Servo holders in a robot's shoulders and upper arms must be fixed square to the surface next to them. Both faces have four M3 holes on a 14 mm circle. The holder's end reaches 18.5 mm past the centre of its pattern, toward the other surface, where 2.4 mm high screw heads lie. In the upper arm the holder's mounting face is 15 mm outside the shoulder's axis, and the centre of the other pattern should hang under that axis to within 1 mm. A stalled elbow bends the connection with 1.27 N m. Four go into each robot, 12,000 a year.

One right-angle bend in a 25 mm strip of 2 mm 5052-H32 is enough.

The long leg's pattern sits 23 mm from the outer corner: 18.5 mm for the holder, 2.4 mm for the screw heads and 2 mm for the sheet leave 0.1 mm. It is tight, but it keeps the arm short. The short leg's pattern is 17.5 mm from the corner. The holder's face and the sheet lie 15 + 2 = 17 mm outside the axis, so the lower arm hangs within 0.5 mm of it.

The elbow's torque bends the short leg at its first screw hole, where 21.8 mm of width remain: 1,270 N mm / 14.5 mm³ = 87 MPa, under half of yield.

It is stamped, with the strip carried by the short legs and the long leg formed in the die, then anodised. Both ends are round about their patterns.

The model, in CadQuery:

```python
"""L-bracket. The short leg lies on z = 0 along +x, the long leg stands on x = 0."""

import cadquery as cq

T = 2
BEND_R = 2  # inside
BEND_OUT = BEND_R + T
STRAP = 25  # width of the strip
CENTRE_HOLE = 8
BOLT_CIRCLE = 14  # of the four M3 holes
M3_HOLE = 3.2
SPAN = 57
L_LONG = 23
L_SHORT = 17.5


def straight_arm(plane, height):
    return (
        cq.Workplane(plane)
        .moveTo(-STRAP / 2, 0)
        .lineTo(-STRAP / 2, height)
        .threePointArc((0, height + STRAP / 2), (STRAP / 2, height))
        .lineTo(STRAP / 2, 0)
        .close()
        .center(0, height)
        .circle(CENTRE_HOLE / 2)
        .polarArray(BOLT_CIRCLE / 2, 0, 360, 4)
        .circle(M3_HOLE / 2)
        .extrude(SPAN)
    )


bracket = (
    cq.Workplane("XZ")
    .moveTo(0, SPAN)
    .lineTo(0, BEND_OUT)
    .tangentArcPoint((BEND_OUT, 0), relative=False)
    .lineTo(SPAN, 0)
    .lineTo(SPAN, T)
    .lineTo(BEND_OUT, T)
    .tangentArcPoint((T, BEND_OUT), relative=False)
    .lineTo(T, SPAN)
    .close()
    .extrude(STRAP, both=True)
    .intersect(straight_arm(cq.Plane.named("YZ"), L_LONG))
    .intersect(straight_arm(cq.Plane((0, 0, 0), (0, -1, 0), (0, 0, 1)), L_SHORT))
)

result = bracket
```
